A closed chain drive runs in both directions, with fixed shaft centres. Each strand needs a sliding part that takes up slack and keeps the chain off the cover's wall; one spring draws the pair together.

Datum: the line between the shafts, and the arm plate that the cover closes.

- Chain: 10B, strands 38.2 mm either side of the line, link plates 14.7 mm high, pins 19.6 mm long, centred 11.55 mm above the arm plate.
- Shafts 198.4 mm apart; the part works 112 mm from the first.
- Cover: inner floor 25 mm above the arm plate, and guideways may be sunk to 29 mm. Side wall 49.5 mm from the line. A 12 mm boss stands on the line at 124 mm. Inside each strand, at 76 mm and 22 mm from the line, stands an acetal guide of 17 mm diameter, which holds the slack strand up.
- Spring: up to 22 N, level with the chain.
- Needs to slide 13 mm inward, without grease.
- Four per machine, 400 a year.

Acetal slides on steel and aluminium without grease. At 400 a year a mould doesn't pay, so I mill the shoe from plate.

It straddles its strand. A leg outside the chain bears on the link plates, with a face crowned to 60 mm radius so that the links roll on smoothly over the first half of the travel. The leg is 3.5 mm thick at the crown and ends 49 mm from the line, just inside the wall. A 7 mm peg inside the strand takes the spring: 22 N, 10.7 mm below the web, gives about 7 MPa. A 6.5 mm web joins the two above the chain, 0.85 mm clear of the pins, and runs 3.7 mm deep in the cover's guideway.

The shoe is 28 mm wide, and with all 13 mm of travel used it still passes the boss by 0.5 mm. The guide holds the strand up 36 mm from the shoe's middle. The leg's edges are rounded to 1 mm. At full travel the middle of the near round is 27.4 mm from the guide's middle, 28° above it, and the chain passes between them at about asin((8.5 + 14.7 + 1) / 27.4) - 28° = 34°. Led round guide and leg, those 36 mm of strand become about 39.2 mm, and the other side adds 13² / 2 / 86 = 1.0 mm, so that travel takes up about 4.2 mm a strand. Left sharp, the crown would slope only 13° at its ends, and from half travel on the links would run over an edge beside the guide; the round leads them on at up to those 34°. The same shoe sits turned round on the other strand, so both edges have one. When the drive reverses, the taut strand pushes its own shoe out and the spring pulls the other in.

The part in FreeCAD (millimetres):

```python
"""Chain shoe. Straddles one strand: its crowned leg bears on the chain's plates, its peg takes the spring, and its web runs in the cover.

y = 0 is the line between the shafts, x = 0 is 112 mm from the first, and z = 0, the foot of leg and peg, lies 0.3 mm above the arm plate."""

import math
import FreeCAD as App
import Part
from FreeCAD import Vector

CHAIN_PITCH = 15.875
CHAIN_TEETH = 15
CHAIN_PLATE = 14.7
CASE_DEPTH = 32
CASE_WALL = 3
CASE_PLAY = 0.3
SHOE_WIDTH = 28
SHOE_SPAN = (19.5, 49)
SHOE_CORNER = 3.5
SHOE_CROWN = 60
SHOE_EDGE = 1  # round at both ends of the crown, where the slack strand comes steeply off the guide
SHOE_HEIGHT = CASE_DEPTH - CASE_WALL - 2 * CASE_PLAY
SHOE_WEB = 6.5
SHOE_PEG = 7
SHOE_PEG_Y = 24


def upright(shape):
    return [e for e in shape.Edges if e.BoundBox.ZLength > 1]


def rounded_box(length, width, height, r, about=(0, 0), z=0):
    box = Part.makeBox(length, width, height, Vector(about[0] - length / 2, about[1] - width / 2, z))
    return box.makeFillet(r, upright(box))


def shoe_plan(height, z=0):
    """Seen along the shafts, with y across the arm."""
    inner, outer = SHOE_SPAN
    return rounded_box(SHOE_WIDTH, outer - inner, height, SHOE_CORNER, (0, (inner + outer) / 2), z)


CHAIN_R = CHAIN_PITCH / 2 / math.sin(math.pi / CHAIN_TEETH)

# the leg, then the peg
foot = SHOE_HEIGHT - SHOE_WEB
crown = Part.makeCylinder(SHOE_CROWN, foot, Vector(0, CHAIN_R + CHAIN_PLATE / 2 + SHOE_CROWN, 0))
leg = shoe_plan(foot).common(crown)
leg = leg.makeFillet(SHOE_EDGE, [e for e in upright(leg) if e.CenterOfMass.y < SHOE_SPAN[1] - SHOE_EDGE])
peg = Part.makeCylinder(SHOE_PEG / 2, foot, Vector(0, SHOE_PEG_Y, 0))

web = shoe_plan(SHOE_WEB, foot)

result = web.multiFuse([leg, peg]).removeSplitter()
Part.show(result)
```
